- Drives a rubber track from a hydraulic hub. Datum: the track's centre plane and the hub's axis.
- Torque: up to 7.1 kN m, either way, at up to 42 rpm.
- Hub: 240 mm spigot; flange 304 mm in diameter, its face 9 mm inboard of the centre plane, 24 mm thick. Nine M14 bolts of class 10.9, evenly spaced on 275 mm, tightened to 180 N m over hardened wedge-lock washers.
- Belt: 86 mm pitch. Pockets 66 mm long at the mouth and 46 mm wide, their floor 6 mm outside the cord. Horns begin 24 mm each side of the centre plane and reach 64 mm inside the cord.
- Sand and stones run through the teeth.
- Yearly need: 240.

The horns decide the number of teeth. With 15 the cord runs at a radius of 205 mm and the horn tips at 141 mm, inside the hub's 152 mm flange. With 16 it runs at 219 mm and the tips clear the flange by 3 mm.

The teeth are 38 mm wide, 4 mm short of the pocket on each side, and end 3 mm short of its floor. Round scallops of 34 mm radius leave no sharp root and let dirt out. If one tooth took the whole 32 kN, it would bear about 70 MPa.

Such a toothed ring is sand cast in 42CrMo4, with draft on the teeth. Inside them the web is milled and ground to 18 mm where the hub and the bolts bear. The bolts, at about 64 kN each, hold 9 × 64 × 0.15 × 0.1375 = 12 kN m by friction.

It is quenched and tempered to 40 HRC: hard enough against grit, yet softer than the washers, which must bite into it.

CAD program (CadQuery, mm):

```python
"""Sprocket."""

import math
import cadquery as cq

M14_CLEAR = 15.5
TEETH, TIP_R, ROOT_R, SCALLOP_R, TOOTH_HALF = 16, 222, 194, 34, 19
WEB_R, WEB_HALF = 168, 9
BARREL_D, SPROCKET_PCD, SPROCKET_BOLTS, SPROCKET_BOLT_AT = 240, 275, 9, 3
HUB_FLANGE_R = 152


def half_section(corners):
    """A face through corners (radius, z) or (radius, z, fillet), to revolve about Z."""
    points = [c[:2] for c in corners]
    face = cq.Sketch().polygon([*points, points[0]])
    for u, v, radius in (c for c in corners if len(c) > 2):
        face = face.reset().vertices(cq.selectors.NearestToPointSelector((u, v, 0))).fillet(radius)
    return face.reset()


def polar(radius, angle, centre=(0, 0)):
    return centre[0] + radius * math.cos(math.radians(angle)), centre[1] + radius * math.sin(math.radians(angle))


def sprocket_teeth(grow=0):
    tip, scallop, corner = TIP_R + grow, SCALLOP_R - grow, 6 + grow
    pitch = 360 / TEETH
    # the triangle of the sprocket's, a scallop's and a corner fillet's centres
    a, b, c = ROOT_R + SCALLOP_R, tip - corner, scallop + corner
    at_axis = math.degrees(math.acos((a**2 + b**2 - c**2) / (2 * a * b)))
    at_scallop = math.degrees(math.acos((a**2 + c**2 - b**2) / (2 * a * c)))
    half_tip = pitch / 2 - at_axis

    teeth = cq.Workplane("XY").moveTo(*polar(tip, -half_tip))
    for k in range(TEETH):
        tooth = k * pitch
        gap = tooth + pitch / 2
        centre = polar(a, gap)
        teeth = (
            teeth.threePointArc(polar(tip, tooth), polar(tip, tooth + half_tip))
            .tangentArcPoint(polar(scallop, gap + 180 + at_scallop, centre), relative=False)
            .threePointArc(polar(a - scallop, gap), polar(scallop, gap + 180 - at_scallop, centre))
            .tangentArcPoint(polar(tip, tooth + pitch - half_tip), relative=False)
        )
    return teeth.close().val()


SPROCKET_HOLES = [polar(SPROCKET_PCD / 2, SPROCKET_BOLT_AT + 360 * k / SPROCKET_BOLTS) for k in range(SPROCKET_BOLTS)]
TOOTH_DRAFT = 1

SPOT_R, SPOT_ROOT = HUB_FLANGE_R + 6, 1.5

# the web's recess, and in it the face for the drive's flange and for the bolts
recess = (
    cq.Workplane("XZ")
    .placeSketch(
        half_section(
            [
                (0, WEB_HALF),
                (SPOT_R, WEB_HALF, SPOT_ROOT),
                (SPOT_R, WEB_HALF + 2),
                (WEB_R, WEB_HALF + 2, 4),
                (WEB_R + 4, TOOTH_HALF + 1),
                (0, TOOTH_HALF + 1),
            ]
        )
    )
    .revolve(360, (0, 0, 0), (0, 1, 0))
)

# the drafted teeth, one half and its mirror image
half = cq.Solid.makeLoft(
    [sprocket_teeth(), sprocket_teeth(-TOOTH_DRAFT).moved(cq.Location((0, 0, TOOTH_HALF)))],
    True,
)
sprocket = cq.Workplane(obj=half).cut(recess).mirror("XY", union=True)

sprocket = (
    sprocket.faces(">Z")
    .workplane(origin=(0, 0, 0))
    .hole(BARREL_D)
    .edges()
    .filter(lambda e: e.geomType() == "CIRCLE" and abs(e.radius() - BARREL_D / 2) < 0.1)
    .chamfer(1)
)
sprocket = sprocket.faces(">Z").workplane(origin=(0, 0, 0)).pushPoints(SPROCKET_HOLES).hole(M14_CLEAR)

result = sprocket
```
